A robot's wheel opens into legs when a disc in its hub pulls on links. Design the link. Datum: its pin in the disc, y towards its pin in the leg, z along the axle from the wheel's middle plane.

- Disc ear: 6 thick, up to 0.5 mm off centre; shoulder screw 4 x 14.
- Leg lug: 29.4 wide, pin at y = 65; shoulder screw 4 x 47 with a 0.8 washer. The lug reaches 4.5 mm below its pin and turns 60° in the link, swinging down on the +x side.
- Two hub plates fill z = 15 to 23 on both sides, up to y = 33.3 when closed. The link passes between them.
- Nothing may stand out beyond z = ± 23 but the screws.
- Pull or push: up to 200 N. Both joints swing dry.

Thirty-two are needed each year.

The link must be narrow at the disc, pass between the plates, and then widen round the lug. So it is one stepped piece, 8 mm thick: a clevis 13.8 wide, a body 29.4 wide with 0.3 mm to each plate, and from y = 34 a fork 46 wide, whose 8 mm cheeks lie in the plates' own planes.

The screws set the outer widths: 13.8 and 46 each leave 0.2 mm of end play. The clevis is open by 7.2 mm, for the disc's 0.5 mm error. The fork's floor slopes down to y = 47 on the +x side, where the lug swings in.

The clevis is weakest. Beside the 4.1 mm hole it has 2 x 3.3 x 3.9 = 26 mm², so 200 N makes about 8 MPa. PLA bears that if the layers run along the pull, so the link is printed lying flat. Each pair of eyes is drilled in line.

The part in build123d (millimetres):

```python
"""Link. From the crank pin at the origin along +y: a clevis for the disc, a body that passes between the plates, a fork for the leg."""

from build123d import *

RIM_W, PLATE_T = 46, 8
HUB_GAP = RIM_W - 2 * PLATE_T
PIVOT_R = 65
PLAY = 0.3  # between printed faces that run on each other
PIN_HOLE, EYE_R, LEAD_IN = 4.1, 4.5, 0.5
LINK_T, FORK_START, FORK_FLOOR, FORK_LAND = 8, 34, (55.5, 47), 1
CLEVIS_W, CLEVIS_L, CLEVIS_SLOT_L = 13.8, 7, 8
CLEVIS_PLAY = 0.6  # each side of the disc, which may sit 0.5 off centre
DISC_T = 6


def pin_mouths(part, *levels):
    """The rims of the pivot holes at these heights."""
    rims = part.edges().filter_by(GeomType.CIRCLE).filter_by(lambda e: abs(e.radius - PIN_HOLE / 2) < 0.01)
    return rims.filter_by(lambda e: any(abs(e.center().Z - z) < 0.01 for z in levels))


body, end = HUB_GAP / 2 - PLAY, PIVOT_R + EYE_R
side = [(-EYE_R, DISC_T / 2 + CLEVIS_PLAY), (-EYE_R, CLEVIS_W / 2), (CLEVIS_L, CLEVIS_W / 2), (CLEVIS_L, body), (FORK_START, body), (FORK_START, RIM_W / 2), (end, RIM_W / 2)]
side = [(CLEVIS_SLOT_L, DISC_T / 2 + CLEVIS_PLAY), *side]
with BuildPart() as link:
    with BuildSketch(Plane.YZ):
        Polygon(*[(y, -z) for y, z in side], *reversed(side), align=None)
    extrude(amount=LINK_T / 2, both=True)
    with BuildSketch():
        SlotCenterPoint((0, PIVOT_R / 2), (0, PIVOT_R), 2 * EYE_R)
        with Locations((0, 0), (0, PIVOT_R)):
            Circle(PIN_HOLE / 2, mode=Mode.SUBTRACT)
    extrude(amount=RIM_W, both=True, mode=Mode.INTERSECT)
    with BuildSketch():  # the fork's floor slopes, to clear the open leg's lug
        Polygon((-LINK_T / 2, FORK_FLOOR[0]), (FORK_LAND - LINK_T / 2, FORK_FLOOR[0]), (LINK_T / 2, FORK_FLOOR[1]), (LINK_T / 2, end + 1), (-LINK_T / 2, end + 1), align=None)
    extrude(amount=HUB_GAP / 2, both=True, mode=Mode.SUBTRACT)
    chamfer(pin_mouths(link, *[way * width / 2 for way in (-1, 1) for width in (RIM_W, CLEVIS_W)]), LEAD_IN)

result = link.part
```
